The wheels inside a robot's tracks are turned from nylon, which swells when wet and softens when warm. Ball bearings pressed straight into it would work loose. This part sits between the two.

- Two sealed 6204 bearings side by side, 47 mm outside and 14 mm wide each, held by a DIN 472 circlip 1.75 mm thick (groove 49.5 mm).
- The wheel's hub is at least 72 mm across. From its face it is bored 52.94 mm wide and 34 mm deep, to a shoulder with a 41 mm bore, on which the inner bearing rests.
- Load per wheel: 300 N as a rule, up to 1.8 kN at the track's peak pull, and 240 N sideways in turns.
- It must not turn or creep in the nylon.
- Mud and water. Sixteen per robot, 1,920 a year.

A plain sleeve does the job if it grips the nylon better than a press fit. I turn it from 6061 aluminium tube and knurl its outside, so that it bites 0.4 mm a side into the hub and still holds when the nylon has grown. Black anodising protects it from mud.

The sleeve is 34 mm long, from the hub's face to the shoulder. The two bearings fill the inner 28 mm. The last 6 mm hold the circlip's groove, 1.85 mm wide, and a collar that keeps the circlip in.

The bore is 46.97 mm, a light press on the 47 mm rings. With 53 mm outside, the wall is 3 mm, and 1.75 mm at the groove. About 9 mm of nylon is left round it in the smallest hub. Chamfers at both ends lead the sleeve and the bearings in.

CAD program (build123d, mm):

```python
"""Wheel insert. Its knurl, 53.74 over the crests, is drawn as a plain 53."""

from build123d import *

SLEEVE_L = 68
WHEEL_HUB = 68
WHEEL_SEAT = 46.97
INSERT_D = 53
B6204 = (20, 47, 14, 28.6)
CLIP47 = (49.5, 1.75, 1.85)
WHEEL_BEARING = SLEEVE_L / 2 + 2 * B6204[2]
BEARING_SUNK = WHEEL_HUB - WHEEL_BEARING


def turned(*points):
    """Half section for a revolve about z. A point is (diameter, z), (diameter, z, chamfer) or, with any fourth value, (diameter, z, radius, value) for a rounded corner."""
    sharp, outline = [Vector(p[0] / 2, p[1]) for p in points], []
    for k, p in enumerate(points):
        near = (sharp[k - 1], sharp[(k + 1) % len(sharp)])
        outline += [sharp[k] + (n - sharp[k]).normalized() * p[2] for n in near] if len(p) == 3 else [sharp[k]]
    face = Face(Wire.make_polygon([(v.X, 0, v.Y) for v in outline]))
    for d, z, radius, _ in (p for p in points if len(p) == 4):
        face = face.fillet_2d(radius, [face.vertices().sort_by_distance((d / 2, 0, z))[0]])
    return face


bearings = 2

(groove_d, _, groove_w), end = CLIP47, -BEARING_SUNK - bearings * B6204[2]
with BuildPart() as part:
    revolve(turned((WHEEL_SEAT, end, 0.3), (INSERT_D, end, 1), (INSERT_D, 0, 0.3), (WHEEL_SEAT, 0, 0.8), (WHEEL_SEAT, groove_w - BEARING_SUNK),
                   (groove_d, groove_w - BEARING_SUNK), (groove_d, -BEARING_SUNK), (WHEEL_SEAT, -BEARING_SUNK)), Axis.Z)

result = part.part
```
